A robot's elbow casting ends in a flat face from which a gear unit drives the forearm. The unit's screws lie open in a pocket there; I want them covered and the end tidy.

Datum is the gear's axis and the casting's end face. The face is 102 mm wide and about 104 mm high, centred on the axis, with its upper corners bevelled 7 mm in and 11.5 mm down. The pocket is Ø85. Screw heads in it end 0.5 mm below the face. The unit's fixed body, Ø64, stands 4 mm out of the face. Four M3 threads lie on a 78 mm square.

The forearm turns past at 6.5 mm from the face. At the bottom edge, on the centre line, the casting has a notch 4 mm wide and 3 mm long for a setting key, which must still go in. Dry hall, visible part, 400 a year.

Only 6.5 mm lies between the casting and the turning forearm. A flat plate of 5 mm fills most of it and leaves a running gap of 1.5 mm, which hides the pocket and its screws. Nothing may stand out of the plate, so its four M3 screws are countersunk.

The outline follows the casting, 102 × 105 mm with the same bevelled upper corners, so the plate reads as the end of the casting. The central hole is Ø65, which gives the fixed Ø64 body 0.5 mm all round while covering the Ø85 pocket.

A slot 5 mm wide at the bottom edge lets the 4 mm setting key reach the casting's notch.

The plate carries no load, so 5052 aluminium sheet is enough. It is laser cut, the screw holes are drilled and countersunk in a jig, and it is painted because it is seen.

The model, in build123d:

```python
"""Nose plate. Seen from the front, with the nose's top toward -y; its notch lets the mastering key reach the casting's."""

import math
from collections import namedtuple
from build123d import *

A4_OFFSET = 90
STOCK = 2.5
LEAD = 0.5
NOTCH = (4, 3, 2)
NOSE_HALF = 51
NOSE_HIGH = 52
NOSE_PLATE, NOSE_PLATE_SCREWS = 5, 78  # the plate that ends the nose and covers the A4 unit's screws; the square of its own screws
Unit = namedtuple("Unit", "size ratio flange thick pcd screw body depth output output_d output_pcd bore input_end input_d input_pcd rear_pilot rear_pcd dowel tube_seal tube_o_ring grams")
A4_UNIT = Unit(17, 50, 84, 7, 74, 3, 64, 28.5, 20, 54, 40, 19, -35.5, 32, 25.5, 42, 52, (3, 10), (18, 24, 3), 28, (680, 200, 120))
THREAD = {2: (0.4, 2.4, 3.8, 1.5), 2.5: (0.45, 2.9, 4.5, 2), 3: (0.5, 3.4, 5.5, 2.5), 4: (0.7, 4.5, 7, 3), 5: (0.8, 5.5, 8.5, 4), 6: (1, 6.6, 10, 5),
          8: (1.25, 9, 13, 6), 12: (1.75, 13.5, 18, 10), 16: (1.5, 17, 24, 8)}  # M16 is fine, for plugs and sockets
DRILL_POINT = 140


def polar(radius, angle):
    return radius * math.cos(math.radians(angle)), radius * math.sin(math.radians(angle))


def corners(wide, long, at=(0, 0)):
    return [(at[0] + u * wide / 2, at[1] + v * long / 2) for u, v in ((1, 1), (-1, 1), (-1, -1), (1, -1))]


def level(z):
    return Plane.XY.offset(z)


def outline(points, plane=Plane.XY):
    """A face from corners (u, v) or (u, v, radius)."""
    face = Face(Wire.make_polygon([(p[0], p[1], 0) for p in points]))
    for radius in sorted({p[2] for p in points if len(p) > 2 and p[2]}):
        spots = [Vector(p[0], p[1]) for p in points if len(p) > 2 and p[2] == radius]
        face = face.fillet_2d(radius, [v for v in face.vertices() if any((Vector(v) - spot).length < 1e-6 for spot in spots)])
    return plane * (face if face.normal_at().Z > 0 else -face)


def disc(radius, plane=Plane.XY, at=(0, 0)):
    return plane * Face(Wire.make_circle(radius, Plane((*at, 0))))


def hull(circles, plane=Plane.XY):
    """A face round circles (u, v, radius), given anticlockwise."""
    normals = []
    for (u0, v0, r0), (u1, v1, r1) in zip(circles, circles[1:] + circles[:1]):
        normals.append(math.degrees(math.atan2(v1 - v0, u1 - u0) - math.acos((r0 - r1) / math.hypot(u1 - u0, v1 - v0))))
    arcs = []
    for (u, v, r), start, end in zip(circles, normals[-1:] + normals, normals):
        arcs.append([Vector(u, v) + Vector(*polar(r, start + (end - start) % 360 * part)) for part in (0, 0.5, 1)])
    return plane * Face(Wire([edge for arc, after in zip(arcs, arcs[1:] + arcs[:1]) for edge in (Edge.make_three_point_arc(*arc), Edge.make_line(arc[2], after[0]))]))


def stadium(start, end, radius, plane=Plane.XY, end_radius=None):
    return hull([(*start, radius), (*end, end_radius or radius)], plane)


def arc_slot(radius, start, end, wide, plane=Plane.XY):
    def spot(r, angle, past=0):
        return Vector(*polar(r, angle)) + Vector(*polar(past, angle + 90))

    inner, outer, middle = radius - wide / 2, radius + wide / 2, (start + end) / 2
    arcs = [(spot(outer, start), spot(outer, middle), spot(outer, end)), (spot(outer, end), spot(radius, end, wide / 2), spot(inner, end)),
            (spot(inner, end), spot(inner, middle), spot(inner, start)), (spot(inner, start), spot(radius, start, -wide / 2), spot(outer, start))]
    return plane * Face(Wire([Edge.make_three_point_arc(*arc) for arc in arcs]))


def prism(face, length):
    return Solid.extrude(face, face.normal_at() * length)


def spun(points, plane=Plane.XY):
    """The solid of a half section (radius, height) or (radius, height, round), about the plane's normal."""
    return plane * Solid.revolve(outline(points, Plane.XZ), 360, Axis.Z)


def rod(diameter, low, high, plane=Plane.XY, at=(0, 0)):
    return prism(disc(diameter / 2, plane.offset(low), at), high - low)


def seam(both, *solids):
    """The edges of a joined body along which its parts meet."""
    shells = [solid.shell() for solid in solids]
    return [e for e in both.edges() if all(shell.distance_to(e @ t) < 1e-3 for t in (0.3, 0.7) for shell in shells)]


def blend(solid, other, radius):
    """The two solids joined, with a fillet where they meet."""
    both = solid.fuse(other).solid()
    return both.fillet(radius, seam(both, solid, other))


Facing = namedtuple("Facing", "name floor depth", defaults=(STOCK + 4.5,))  # open all round
Pocket = namedtuple("Pocket", "name floor depth cutter", defaults=(12,))
Contour = namedtuple("Contour", "name floor depth cutter edge")  # a pocket whose middle is open already; the upper edge of its wall is rounded
Bore = namedtuple("Bore", "name plane d depth cored fit island at lead", defaults=(0, False, 0, (0, 0), LEAD))  # a fit is bored to size, with a lead-in
Slot = namedtuple("Slot", "name plane radius start end wide depth")
BackFace = namedtuple("BackFace", "name plane points hole d depth")  # a seat on the far side of a wall, cut through its hole
SideFace = namedtuple("SideFace", "name plane points d neck depth")  # a seat under an overhang, cut by a disc that comes in from the side to each point
Holes = namedtuple("Holes", "name plane points d depth kind thread above", defaults=("drill", 0, 0))  # kind: drill, through, flat, ream or sink


def hole_section(holes):
    """The half section of a hole, with its mouth at height 0."""
    r, top, depth = holes.d / 2, holes.above + 0.2, holes.depth
    if holes.kind == "sink":
        return [(0, top), (r, top), (r, 0), (0, -r)]
    if holes.kind in ("through", "flat"):
        return [(0, top), (r, top), (r, -depth), (0, -depth)]
    if holes.kind == "ream":
        steps = [(r, -depth), (r - 0.1, -depth), (r - 0.1, -depth - 0.6)]
    elif holes.thread:
        core = r - THREAD[holes.d][0] / 2
        steps = [(r, -holes.thread), (core, -holes.thread), (core, -depth)]
    else:
        steps = [(r, -depth)]
    return [(0, top), (r, top), *steps, (0, steps[-1][1] - steps[-1][0] / math.tan(math.radians(DRILL_POINT / 2)))]


def swept_by(cut):
    """What a machined feature takes away."""
    if isinstance(cut, (Facing, Pocket)):
        return [prism(cut.floor, cut.depth)]
    if isinstance(cut, Contour):
        lid = Face(cut.floor.outer_wire().offset_2d(2 * cut.edge)).translate(cut.floor.normal_at() * cut.depth)
        return [blend(prism(cut.floor, cut.depth + 0.2), Solid.extrude(lid, cut.floor.normal_at()), cut.edge)]
    if isinstance(cut, Bore):
        r, lead = cut.d / 2, cut.lead * cut.fit
        mouth = [(r, -lead), (r + lead, 0), (r + lead, 0.2)] if lead else [(r, 0.2)]
        inner = cut.island / 2
        return [spun([(inner, 0.2), (inner, -cut.depth), (r, -cut.depth), *mouth], cut.plane.shift_origin(cut.plane.from_local_coords(cut.at)))]
    if isinstance(cut, Slot):
        return [prism(arc_slot(cut.radius, cut.start, cut.end, cut.wide, cut.plane.offset(-cut.depth)), cut.depth + 0.2)]
    if isinstance(cut, (BackFace, SideFace)):
        return [rod(cut.d, -cut.depth, 0, cut.plane, at) for at in cut.points]
    hole = spun(hole_section(cut))
    return [cut.plane.location * Pos(*at) * hole for at in cut.points]


def machine(*cuts):
    """Cuts the features out of the part that is being built."""
    for cut in cuts:
        add(swept_by(cut), mode=Mode.SUBTRACT, clean=False)


def nose_outline(foot, wall=0.0):
    """The corners of the nose from the front, square with bevelled shoulders; foot: its lowest corners on the right."""
    top, low, wide = A4_OFFSET + NOSE_HIGH - wall, A4_OFFSET - NOSE_HIGH, NOSE_HALF - wall
    half = [*foot, (wide, low + 7, 12 - wall), (wide, top - 12 + wall / 2, 5), (wide - 7 + wall / 2, top - 0.5, 3), (0, top + 0.5)]
    return half + [(-p[0], *p[1:]) for p in half[::-1] if p[0]]


def nose_plate_sinks():
    return Holes("Countersinks", level(NOSE_PLATE), corners(NOSE_PLATE_SCREWS, NOSE_PLATE_SCREWS), 2.24 * 3, 0, "sink")  # for ISO 10642


low, (wide, long, _) = A4_OFFSET - NOSE_HIGH, NOTCH
with BuildPart() as plate:
    with BuildSketch():
        add(outline([(x, A4_OFFSET - z, *corner) for x, z, *corner in nose_outline([(0, low - 0.5), (NOSE_HALF - 1.8, low + 0.5, 1)])]))
        Circle(A4_UNIT.body / 2 + 0.5, mode=Mode.SUBTRACT)
        add(stadium((0, NOSE_HIGH - long + wide / 2), (0, NOSE_HIGH + wide), wide / 2 + 0.5), mode=Mode.SUBTRACT)
        with Locations(*nose_plate_sinks().points):
            Circle(THREAD[3][1] / 2, mode=Mode.SUBTRACT)
    extrude(amount=NOSE_PLATE)
    machine(nose_plate_sinks())

result = plate.part
```
